A portable vacuum pump needs a side connection for refrigeration hoses: a 1/4 SAE flare male end (J513, 7/16-20 UNF, 45 degree cone), joined to the pump's stainless inlet body. The body offers a parallel M10 x 1 port on the centreline of a flat only 11 mm wide; measured from that flat, the thread runs 9.5 mm deep, to the axis of an 8.5 mm gas passage that must stay open, and the pump's shelf space leaves 33 mm outward. Air and water vapour pass at pressures down to 0.02 mbar with 1 bar outside, and customers tighten and loosen the hose nut by spanner, which must not turn the joint to the body; 20,000 are needed a year.

The joint to the body decides the lower end. A flat 11 mm wide leaves no seat for a sealing ring round a 10 mm thread, so the stud has a 1:16 taper thread, made vacuum-tight with anaerobic sealant. It wedges with the hexagon still 1 mm off the flat. Its tip then lies 5.5 mm deep, 4 mm short of the passage's axis, so gas still gets by.

The part is turned from 12 mm hexagon bar: the stock brings the spanner flats, and the 11.11 mm hose thread fits inside them. A second spanner on the 4.5 mm high hexagon takes the hose nut's torque. Stainless 303 cuts freely and, passivated, stands wet vapour.

The sealing cone runs from 9 to 5.6 mm across. A 4.8 mm bore leaves a 0.4 mm rim at its tip, so it does not cut into the cone. Behind the thread, a relief 9 mm across and 2.5 mm long gives the threading tool its run-out.

The model, in OpenSCAD:

```openscad
// Small nipple. z = 0 is the underside of the hexagon, 1 mm outside the body's flat; z points outward, to the hose.

$fn = 96;

PITCH = 1;
SIDE_STUD = [10, 6.5];  // diameter, length
TAPER = 1 / 16;
// a taper thread is tight before its shoulder seats, and has its named diameter so many turns inside the port
STAND_OFF = 1;
GAUGE = 2;

af = 12;
hex = 4.5;
length = 12.7;
d = 11.11;
cone = 45;
tip = 5.6;
root = 9;
nose = 3.8;
neck = 2.5;
bore = 4.8;

top = hex + length;
eps = 0.01;

function stud_radius(d, z) = (d + TAPER * (z + STAND_OFF + GAUGE * PITCH)) / 2;

function stud_end(d, length) =
    let (lead = 0.5 * PITCH)
    [
        [stud_radius(d, -length) - lead, -length],
        [stud_radius(d, lead - length), lead - length],
        [stud_radius(d, 0), 0]
    ];

function hex_chamfer(af, z, way) = [[af / 2 - 0.2, z], [0.6 * af, z + way * 0.06 * af]];

// from the hexagon up to the tip, with the neck under the thread
function flare_end() = [
    [root / 2, hex],
    [root / 2, hex + neck],
    [d / 2, hex + neck],
    [d / 2, top - nose - (d - root) / 2],
    [root / 2, top - nose],
    [root / 2, top - (root - tip) / 2 / tan(cone)],
    [tip / 2, top]
];

module turned() {
    high_chamfer = hex_chamfer(af, hex, -1);
    rotate_extrude()
        polygon(concat(
            [[0, -SIDE_STUD[1]]],
            stud_end(SIDE_STUD[0], SIDE_STUD[1]),
            hex_chamfer(af, 0, 1),
            [high_chamfer[1], high_chamfer[0]],
            flare_end(),
            [[0, top]]
        ));
}

module bar() {
    linear_extrude(100, center = true)
        circle(r = af / 2 / cos(30), $fn = 6);
}

difference() {
    intersection() {
        turned();
        bar();
    }
    translate([0, 0, -SIDE_STUD[1] - eps])
        cylinder(h = SIDE_STUD[1] + top + 2 * eps, d = bore);
}
```
